We need 300 plates a year to close the free end of a ball slide's fixed body. That body is a T in section: a foot 66.5 mm wide and 18.2 mm high from the mounting face, then a rib 38.1 mm wide up to 34.2 mm. The plate keeps four 4 mm rods from sliding out, 17.5 mm either side of centre at 27 ± 3.66 mm from the mounting face. Now and then two ball retainers push outward on it, 18 mm either side of centre at 27 mm, with up to 75 N each, and it mustn't stay bent.

Two #10-32 button heads, 9.2 mm across, hold it, 36.4 mm apart at 5.5 mm. A moving plate passes round it in the same plane, with a notch 40.1 mm wide and 35.2 mm high and edges at 19.8 mm. Nothing may touch the surface that the slide is bolted to.

The retainers push 27 mm up while the screws sit at 5.5, so the plate works as a cantilever from the edge of the heads, 16.9 mm away. In 1 mm sheet that is 2 × 75 × 16.9/(66.5/6) = 230 MPa averaged over the full width, and more close to the heads. Soft aluminium or drawing steel would stay bent; S355 should spring back all but a trace, which I'd test.

It is laser cut as a T that follows the body's section, so it covers most of each rod end and still leaves 1 mm beside the stem and 1.6 mm under the moving plate's edges. The lower edge ends 0.5 mm short of the mounting face. That puts the holes 5 mm from the edge: the heads, 4.6 mm in radius, bear all round, and 2.45 mm of metal stays beside each 5.1 mm hole. The finish is a black oxide, which adds no thickness that matters.

CAD program (build123d, mm):

```python
"""Base end plate.

The origin is on the axis of the slide's lead screw, 22.2 mm above the mounting face. z points down to that face, y into the slide.
"""

from collections import namedtuple
from build123d import *

Thread = namedtuple("Thread", "name d pitch drill clearance head_d head_h key counterbore")
UNF10 = Thread("10-32", 4.8, 0.794, 4, 5.1, 7.9, 4.8, 4, 8.8)
WIDTH = 66.5
SIDE_X = WIDTH / 2
MOUNT_Z = 22.2  # the base's mounting face, from the lead screw's axis
FOOT_H, BASE_H, RIB_W = 18.2, 34.2, 38.1
SHOULDER_Z, RIB_Z = MOUNT_Z - FOOT_H, MOUNT_Z - BASE_H
PLATE_T = 1
BASE_PLATE_EDGE_Z = MOUNT_Z - 0.5
PLATE_R, PLATE_INNER_R = 1.5, 0.3
BASE_PLATE_PITCH, BASE_PLATE_MARGIN = 36.4, 5  # its screws' heads bear all round, just inside the edge
BASE_PLATE_Z = BASE_PLATE_EDGE_Z - BASE_PLATE_MARGIN


def row(count, pitch):
    return [(k - (count - 1) / 2) * pitch for k in range(count)]


def pair(pitch, y, z):
    return [(x, y, z) for x in row(2, pitch)]


def symmetric(half):
    """A closed outline of (x, z, corner radius) from its right half."""
    return half + [(-x, z, r) for x, z, r in reversed(half)]


BASE_PLATE_OUTLINE = symmetric([
    (RIB_W / 2, RIB_Z, PLATE_R), (RIB_W / 2, SHOULDER_Z, PLATE_INNER_R),
    (SIDE_X, SHOULDER_Z, PLATE_R / 2), (SIDE_X, BASE_PLATE_EDGE_Z, PLATE_R / 2)])
REAR = (0, 1, 0)
FRONT = (0, -1, 0)


def facing(normal, points):
    """Places on a face that looks along normal."""
    return Locations(*[Plane(point, z_dir=normal).location for point in points])


def end_sketch(outline, plane=Plane.XZ):
    """An outline with rounded corners, across the lead screw's axis."""
    with BuildSketch(plane) as section:
        Polygon(*[(x, z) for x, z, _ in outline], align=None)
        for x, z, r in outline:
            if r:
                fillet(section.vertices().sort_by_distance((x, z, 0))[0], r)
    return section.sketch


outline = BASE_PLATE_OUTLINE
thread = UNF10
pitch = BASE_PLATE_PITCH
z = BASE_PLATE_Z

section = end_sketch(outline)
with BuildPart() as plate:
    extrude(section, PLATE_T, dir=REAR)
    with facing(FRONT, pair(pitch, 0, z)):
        Hole(thread.clearance / 2)

result = plate.part
```
